Two water tanks stand in each robot dock, one at either end, and we want a single lid that fits both and serves as the tank's carrying handle. Heights are from the floor, x and y from the dock's middle.

The tank's rim is at z 406, with a 3 mm wall. One side is straight, at x 64; the other is an arc of radius 88.5 about x 43. Corners are rounded by 10. The outline is symmetrical about y 0. In the middle of both sides a ledge, 22 mm wide, stands out 1.1 mm, with its underside at z 401. A fixed tray surrounds the tank at z 398, only 0.5 mm off its wall. The dirty tank counts as full at z 382, the clean one may be filled nearly to its rim, and the inside of the dock's own lid is at 412.5, and its skirt reaches down to 404.2, 4 mm outside the tank's arc. Opposite the ledge on the straight side, a neighbouring cover ends at x 56. A full tank weighs 1.8 kg and must breathe as it drains. Opened daily to fill and wipe. 60,000 a year.

The lid is snapped on and off every day, in water, so I choose polypropylene, which bears repeated bending. It is an injection moulded plate 2 mm thick, with a rib 3 mm deep that fits inside the tank's wall.

Two hooks, 20 mm wide, reach under the ledges and catch them by 0.6 mm. Their catches are flat, so lifting does not spread them. The hook on the straight side takes more than half of the weight, about 10 N: pulled 1 mm off its middle, its leg, 1.15 mm thick at the top, sees 0.4 MPa of tension and 2.3 MPa of bending. The window above leaves the hook hanging on two webs, each about 1.5 mm wide and 2 mm high; with the same lever of 1 mm they see 1.6 MPa of shear and 5 MPa of bending, the most in the hook as it carries the tank, while polypropylene yields at about 30 MPa. The hooks end at z 398.6, just above the tray. Windows over the hooks let the mould form the catches without slides.

Flat catches do not let go at a pull, and behind a plain hook's end there is only a 1.4 mm gap for a fingernail. So each hook has a lip at its foot, 1.5 mm thick and as wide as the hook, which stands 3 mm out from the lid's edge. With the tank out of the dock and a thumb on the lid, a fingertip lifts the lip and so swings the catch out, by the same 0.6 mm as when the lid snaps on. In the dock the lip lies 0.6 mm above the tray, 4.1 mm under the skirt of the dock's lid and 2.6 mm from the neighbouring cover. It needs no slide: the mould's upper half forms the lip's top and the hook's outer face, which leans out by 0.3 mm toward the lip. That is 3 degrees, enough for the mould's halves to shut on beside the hook; 0.1 mm would be only 1 degree, and they would scrape.

There is little height for a handle on top, so it goes down instead: two finger wells, 18 x 40 mm and 20 mm deep, leave a 10 mm bar to pinch between them. Their undersides, at z 386, stay above the dirty water; in a brimful clean tank they dip in. A 2 mm hole lets air in. Hooks and rim are symmetrical, so the same lid, turned round, fits the other tank.

CAD program (CadQuery, mm):

```python
"""Dock tank lid. Heights are from the floor; the dock's middle is at x = 0, y = 244."""

import math
import cadquery as cq

THIN = 2
DRAFT = 0.6
SHUT_OFF = 3
DOCK_Y = 244
DOCK_W = 300
TOWER_D = 214
DOCK_TANK_X = 64
DOCK_TANK_INSET = 18.5
DOCK_TANK_TOP = 406
DOCK_TANK_WALL = 3
TANK_HOOK_W, TANK_CATCH_Z, TANK_GRIP, BREATHER = 20, 401, [(82, 240), (110, 240)], (89, 288)


def lean(height, angle=DRAFT):
    return abs(height) * math.tan(math.radians(angle))


def dock_tank_outline(z, inset=0):
    """The outline of the dock tank at height z, or a line that far inside it."""
    middle = (DOCK_W - TOWER_D) / 2  # of the dock's round end
    end_r, corner_r = TOWER_D / 2 - DOCK_TANK_INSET, 10
    cx = DOCK_TANK_X + corner_r - middle
    cy = math.sqrt((end_r - corner_r) ** 2 - cx**2)
    a = math.atan2(cy, cx)
    R, r = end_r - inset, corner_r - inset
    mx, my = cx + r * math.cos((a + math.pi) / 2), cy + r * math.sin((a + math.pi) / 2)
    ex, ey = R * math.cos(a), R * math.sin(a)
    return (
        cq.Workplane("XY", origin=(middle, DOCK_Y, z))
        .moveTo(cx - r, cy)
        .threePointArc((mx, my), (ex, ey))
        .threePointArc((R, 0), (ex, -ey))
        .threePointArc((mx, -my), (cx - r, -cy))
        .close()
    )


def oblong(w, h, r, x, y, z):
    sketch = cq.Sketch().rect(w, h).vertices().fillet(r)
    return cq.Workplane("XY", origin=(x, y, z)).placeSketch(sketch)


TANK_HOOKS = [(DOCK_TANK_X, -1), (DOCK_W / 2 - DOCK_TANK_INSET, 1)]  # x, way out


def tank_lid_window(x, way):
    """Where a mould reaches through to the ledge of a hook; the three other flanks lean enough to shut on."""
    near, far, half = 0.1, 1.25, (TANK_HOOK_W + 0.3) / 2
    mouth, tip = DOCK_TANK_TOP + THIN, TANK_CATCH_Z
    flare = lean(mouth - tip, SHUT_OFF)
    section = [(near - flare, mouth), (far, mouth), (far - lean(mouth - tip), tip), (near, tip)]
    width = [(-half, tip), (half, tip), (half + flare, mouth), (-half - flare, mouth)]
    return (
        cq.Workplane("XZ", origin=(0, DOCK_Y, 0))
        .polyline([(x + way * out, z) for out, z in section])
        .close()
        .extrude(TANK_HOOK_W, both=True)
        .intersect(cq.Workplane("YZ", origin=(x, DOCK_Y, 0)).polyline(width).close().extrude(5, both=True))
    )


under, top = DOCK_TANK_TOP, DOCK_TANK_TOP + THIN

# it unhooks, so that the tank is filled, emptied and wiped through its whole top
lid = dock_tank_outline(under).extrude(THIN, taper=DRAFT)
for x, way in TANK_HOOKS:
    lid = lid.union(
        cq.Workplane("XY", origin=(x + way * 0.2, DOCK_Y, under))
        .rect(4.4, TANK_HOOK_W + 4)
        .extrude(THIN, taper=DRAFT)
    )

rim = dock_tank_outline(under, DOCK_TANK_WALL + 0.1).extrude(-3, taper=DRAFT)
rim = rim.cut(dock_tank_outline(under - 3, DOCK_TANK_WALL + 1.5 - lean(3)).extrude(3, taper=DRAFT))
lid = lid.union(rim)

# finger wells, by which it is lifted
for x, y in TANK_GRIP:
    lid = lid.union(oblong(22, 44, 6, x, y, under).extrude(-20, taper=DRAFT))
    lid = lid.cut(oblong(18, 40, 4, x, y, top).extrude(-20, taper=DRAFT))

foot = TANK_CATCH_Z - 2.4
lip = foot + 1.5  # top of the lip by which a fingertip opens a hook; the mould's upper half forms it, and the leaning face over it
for x, way in TANK_HOOKS:
    hook = [(0.5, under), (2.4, under), (2.4 + lean(under - lip, SHUT_OFF), lip), (5.4, lip), (5.3, foot), (1.4, foot), (0.5, TANK_CATCH_Z - 0.5)]
    lid = lid.union(
        cq.Workplane("XZ", origin=(0, DOCK_Y, 0))
        .polyline([(x + way * out, z) for out, z in hook])
        .close()
        .extrude(TANK_HOOK_W / 2, both=True)
    )
    lid = lid.cut(tank_lid_window(x, way))

lid = lid.faces(">Z").workplane(origin=(*BREATHER, top)).hole(2)

result = lid
```
